- Fixed half of a spring clamp for a 250 g phone, up to 11 mm thick; 200,000 a year.
- Datum: the ball socket's axis at the back face, x along the opening, z toward the phone. The part runs from x = −31.5 to 22.5.
- A sliding jaw shuts against it at x = 22.5 mm and travels 32 mm. Its tongue is 10.2 mm wide, from z = 1.55 to 7.25, and reaches x = −28.7. Ears near that end reach y = ±10.9.
- Two 5.7 mm springs at y = ±8.15, z = 4.4 push on the body at x = 20.7, with 13.5 N together.
- A cover 23.5 mm wide and 1.3 mm thick lies with its underside at z = 7.4. Two 2.2 mm screws from behind hold it, at x = −23.5 and 17.5.
- A foam pad, 12 × 22 mm, is stuck on the fixed jaw at x = −29.
- Behind, it snaps on a 14 mm ball centred at z = −12. A nut with a 21 × 2 mm thread and a 15° cone tightens it.

Tray, jaw and ball socket carry each other's loads, so they are one ABS moulding. Side slides form the thread, and a lifter forms the face under the lip.

The tray has a 1.4 mm floor and 1.8 mm walls. Its channel guides the tongue with 0.15 mm a side, and its end wall takes the springs. The fixed jaw rises to a lip that reaches 2 mm inward, which leaves 12.5 mm over the cover for the phone.

Behind, two crossed slits of 1.5 mm split the boss into four fingers. They reach 2.4 mm past the ball's middle, and their mouth is 0.25 mm a side under the ball, so it snaps in and stays. The fingers' outer cone matches the nut's. As the nut closes them, they draw the ball against a small collar inside.

CAD program (CadQuery, mm):

```python
"""Clamp body."""

from math import radians, sqrt, tan
import cadquery as cq

DRAFT, FINE_DRAFT = 1, 0.6
SCREW_HOLE = 2.5
PLAY, SLIDE_PLAY = 0.1, 0.15  # a side
END_BALL_D = 14
CLAMP_W, CLAMP_H, CLAMP_D, CLAMP_CORNER, CLAMP_EDGE = 63, 26, 23, 3.5, 2.5
SEAM_X, JAW_X, LIP_X, LIP_Z, LIP_RAMP, RIM_Z = 22.5, 29, 27, 21.2, 0.7, 8
COVER_H, COVER_T, COVER_Z = 23.5, 1.3, 7.4
FLOOR = 1.4
CLAMP_WALL = 1.8
TONGUE_W = 10.2
POSTS_X = (-23.5, 17.5)
SOCKET_Z, SOCKET_SLIT, SOCKET_ROOT, SOCKET_BARB = -12, 1.5, 1.2, 0.25  # slit boss, whose fingers reach past the ball's middle
SOCKET_M = 21
SOCKET_PITCH = 2
THREAD_DEPTH = 1
THREAD_END = -8.5
FINGER_END, FINGER_R, FINGER_CONE = -14.4, 7.9, 15
LUG_Z = -5.5
ROOM_H = CLAMP_H - 2 * CLAMP_WALL
ROOM_X = PLAY - LIP_X
SPRING_Y = (TONGUE_W + ROOM_H) / 4


def turned(*corners):
    """A solid of revolution about z, from the corners (r, z) of its half section."""
    return cq.Workplane("XZ").polyline(corners).close().revolve(360, (0, 0, 0), (0, 1, 0))


def lean(height, angle=DRAFT):
    return height * tan(radians(angle))


def finger_r(z):
    """Radius of the cone on which the nut closes the socket's fingers."""
    return FINGER_R + lean(z - FINGER_END, FINGER_CONE)


def jaw_face(floor):
    """Corners (x, z) of a jaw's inside, from the floor to the edge of its lip."""
    return [(JAW_X, floor), (JAW_X, LIP_Z), (LIP_X, LIP_Z + LIP_RAMP)]


def phone_room(floor):
    """What lies between the jaws and behind their lips."""
    right = [*jaw_face(floor), (LIP_X + 0.1, CLAMP_D)]
    left = [(-x, z) for x, z in reversed(right)]
    return cq.Workplane("XZ").polyline(right + left).close().extrude(CLAMP_H / 2, both=True)


def clamp_half(floor):
    """The part of the shut clamp left of the seam, with its jaw and lip."""
    x0, y = -CLAMP_W / 2, CLAMP_H / 2
    plan = (
        cq.Sketch()
        .polygon([(x0, -y), (SEAM_X, -y), (SEAM_X, y), (x0, y), (x0, -y)])
        .vertices("<X")
        .fillet(CLAMP_CORNER)
        .reset()
    )
    base = cq.Workplane("XY", origin=(0, 0, CLAMP_EDGE))
    back = base.placeSketch(plan).extrude(-CLAMP_EDGE)
    back = back.faces("<Z").edges("not >X").fillet(CLAMP_EDGE - 0.1)
    front = base.placeSketch(plan).extrude(CLAMP_D - CLAMP_EDGE, taper=DRAFT)
    return back.union(front).cut(phone_room(floor)).edges(">Z").fillet(0.6)


def drafted_room(x0, x1, width):
    """A pocket from the floor to the rim that widens towards the rim."""
    height = RIM_Z - FLOOR
    wider = 2 * lean(height, FINE_DRAFT)
    return (
        cq.Workplane("XY", origin=((x0 + x1) / 2, 0, FLOOR))
        .rect(x1 - x0, width)
        .workplane(offset=height)
        .rect(x1 - x0 + wider, width + wider)
        .loft(ruled=True)
    )


def thread_turn(r, z):
    """One turn of a 60 degree thread's groove with its narrow side at radius r; it rises from z."""
    deep, narrow = THREAD_DEPTH + 0.2, 0.21
    wide = narrow + lean(deep, 30)
    helix = cq.Wire.makeHelix(SOCKET_PITCH, SOCKET_PITCH, r)
    return (
        cq.Workplane("XZ")
        .polyline([(r, -narrow), (r + deep, -wide), (r + deep, wide), (r, narrow)])
        .close()
        .sweep(helix, isFrenet=True)
        .translate((0, 0, z))
    )


def socket_boss():
    """The slit socket that the gooseneck's ball snaps into."""
    m, core, r = SOCKET_M / 2, SOCKET_M / 2 - THREAD_DEPTH, END_BALL_D / 2
    mouth, bore, shoulder = r - SOCKET_BARB, r - 0.5, THREAD_END - 1.5
    boss = turned((0, -SOCKET_ROOT), (0, FINGER_END), (FINGER_R, FINGER_END), (finger_r(shoulder), shoulder), (m, THREAD_END + 0.5), (m, -SOCKET_ROOT))
    for k in range(-2, 3):
        boss = boss.cut(thread_turn(core, LUG_Z + k * SOCKET_PITCH))
    boss = boss.union(turned((0, 0), (0, -SOCKET_ROOT), (m + 0.05, -SOCKET_ROOT), (m + 0.1, 0)))
    boss = boss.cut(turned((0, 0), (0, FINGER_END), (mouth + 0.2, FINGER_END), (mouth, SOCKET_Z - sqrt(r ** 2 - mouth ** 2)), (bore, SOCKET_Z), (bore - 0.15, 0)))
    slit = socket_slit()
    boss = boss.cut(slit).cut(slit.rotate((0, 0, 0), (0, 0, 1), 90))
    boss = boss.union(turned((2, 0), (2.2, SOCKET_Z), (3.1, SOCKET_Z), (3.3, 0)))  # collar that the fingers draw the ball against
    return boss.cut(cq.Workplane("XY", origin=(0, 0, SOCKET_Z)).sphere(r))


def socket_slit():
    """A slit right across the socket, wider towards the finger ends."""
    depth = -2 * FINGER_END
    top, bottom = SOCKET_SLIT / 2, SOCKET_SLIT / 2 + lean(depth, FINE_DRAFT)
    z0, z1 = -SOCKET_ROOT, -SOCKET_ROOT - depth
    return (
        cq.Workplane("YZ")
        .polyline([(-top, z0), (-bottom, z1), (bottom, z1), (top, z0)])
        .close()
        .extrude(SOCKET_M / 2 + 1, both=True)
    )


body = clamp_half(RIM_Z)

# room for tongue and springs
body = body.cut(drafted_room(ROOM_X + PLAY, SEAM_X - CLAMP_WALL, ROOM_H))
body = body.cut(drafted_room(PLAY - JAW_X, CLAMP_W, TONGUE_W + 2 * SLIDE_PLAY))

cover = cq.Workplane("XY", origin=(-JAW_X, 0, COVER_Z)).box(
    CLAMP_W, COVER_H + 2 * PLAY, COVER_T, centered=(False, True, False)
)
body = body.cut(cover)

# cored from behind under the jaw
cores = (
    cq.Workplane("XY")
    .pushPoints([(PLAY - JAW_X, s * SPRING_Y) for s in (1, -1)])
    .slot2D(3.2, 1.6, 90)
    .extrude(RIM_Z - 2.2, taper=DRAFT)
)
body = body.cut(cores)

screw_holes = (
    cq.Workplane("XY")
    .pushPoints([(x, 0) for x in POSTS_X])
    .circle(SCREW_HOLE / 2)
    .extrude(FLOOR)
)
body = body.cut(screw_holes)

result = body.union(socket_boss())
```
